- First gear on a small 3 V motor, which stalls at 1.8 N mm and runs at 5,200 rpm.
- Motor shaft: 2 mm, knurled over its last 5 mm with 12 ridges, 2.15 over the ridges and 1.85 at their roots.
- It drives a 26-tooth crown gear of module 0.5 at 3.25:1. The crown's teeth lie 1.0 to 2.2 mm back from the shaft's end.
- Measured from the shaft's axis, the crown's tooth tips stand at 1.8 mm and its roots at 2.8 mm.
- The motor's bush starts 7.8 mm from the shaft's end.
- Fitted with a hand press; 200,000 a year; greased.

A ratio of 3.25 against 26 teeth gives 8. At module 0.5 the pitch radius is 2 mm, so the teeth carry only 0.9 N at stall. Moulded acetal is strong enough and quiet at 5,200 rpm.

The profile is shifted by +0.4, which thickens the roots of so small a gear. The root radius becomes 1.65 mm and the tip radius 2.63 mm. Both clear the crown, by 0.15 and 0.17 mm.

The bore is 1.95 mm, so the knurl's ridges bite 0.1 mm deep all round and carry the torque. About 0.67 mm of plastic remains between bore and tooth root. The pinion is 5 mm long, to use the whole knurl, although the crown needs only a short part of it.

A 0.3 mm chamfer on the motor's side starts it straight. A flat punch presses until it meets the shaft's end, which sets the position without a gauge.

CAD program (FreeCAD, mm):

```python
"""Pinion. A flat punch presses it on until the punch lands on the shaft's end."""

import math
import FreeCAD as App
import Part
from FreeCAD import Vector

LEAD_IN = 0.3
MODULE, PRESSURE_ANGLE, TOOTH_THINNING, ROOT_DISH = 0.5, 20, 0.04, 0.1
MOTOR_PINION, PINION_L, PINION_BORE = (8, 0.4, 0.85, 1.1), 5, 1.95


def lead_in(d):
    """The chamfer at the mouth of a bore that runs up from z = 0."""
    return Part.makeCone(d / 2 + LEAD_IN, d / 2 - 0.2, LEAD_IN + 0.2)


def spur(teeth, shift, addendum, dedendum):
    """An involute outline; each flank is one arc through three points of the involute."""
    angle, pitch_r = math.radians(PRESSURE_ANGLE), MODULE * teeth / 2
    base, tip, root = pitch_r * math.cos(angle), pitch_r + MODULE * (addendum + shift), pitch_r - MODULE * (dedendum - shift)
    thickness, foot = MODULE * (math.pi / 2 + 2 * shift * math.tan(angle)) - TOOTH_THINNING, max(base, root + ROOT_DISH)

    def flank(r, tooth, side):
        roll = math.acos(min(base / r, 1))
        a = 2 * math.pi * tooth / teeth + side * (thickness / (2 * pitch_r) + math.tan(angle) - angle - math.tan(roll) + roll)
        return Vector(r * math.cos(a), r * math.sin(a), 0)

    edges = []
    for k in range(teeth):
        if root + ROOT_DISH < base:
            edges.append(Part.LineSegment(flank(root + ROOT_DISH, k, -1), flank(base, k, -1)).toShape())
        edges.append(Part.Arc(*(flank(r, k, -1) for r in (foot, (foot + tip) / 2, tip))).toShape())
        edges.append(Part.LineSegment(flank(tip, k, -1), flank(tip, k, 1)).toShape())
        edges.append(Part.Arc(*(flank(r, k, 1) for r in (tip, (foot + tip) / 2, foot))).toShape())
        if root + ROOT_DISH < base:
            edges.append(Part.LineSegment(flank(base, k, 1), flank(root + ROOT_DISH, k, 1)).toShape())
        edges.append(Part.Arc(flank(root + ROOT_DISH, k, 1), flank(root, k + 0.5, 0), flank(root + ROOT_DISH, k + 1, -1)).toShape())
    return Part.Face(Part.Wire(edges))


def toothed(gear, z0, z1):
    return spur(*gear).translated(Vector(0, 0, z0)).extrude(Vector(0, 0, z1 - z0))


p = toothed(MOTOR_PINION, 0, PINION_L)
p = p.cut(Part.makeCylinder(PINION_BORE / 2, PINION_L))
mouth = lead_in(PINION_BORE)
mouth.Placement = App.Placement(Vector(0, 0, PINION_L), App.Rotation(Vector(1, 0, 0), 180))
p = p.cut(mouth)

result = p
Part.show(result)
```
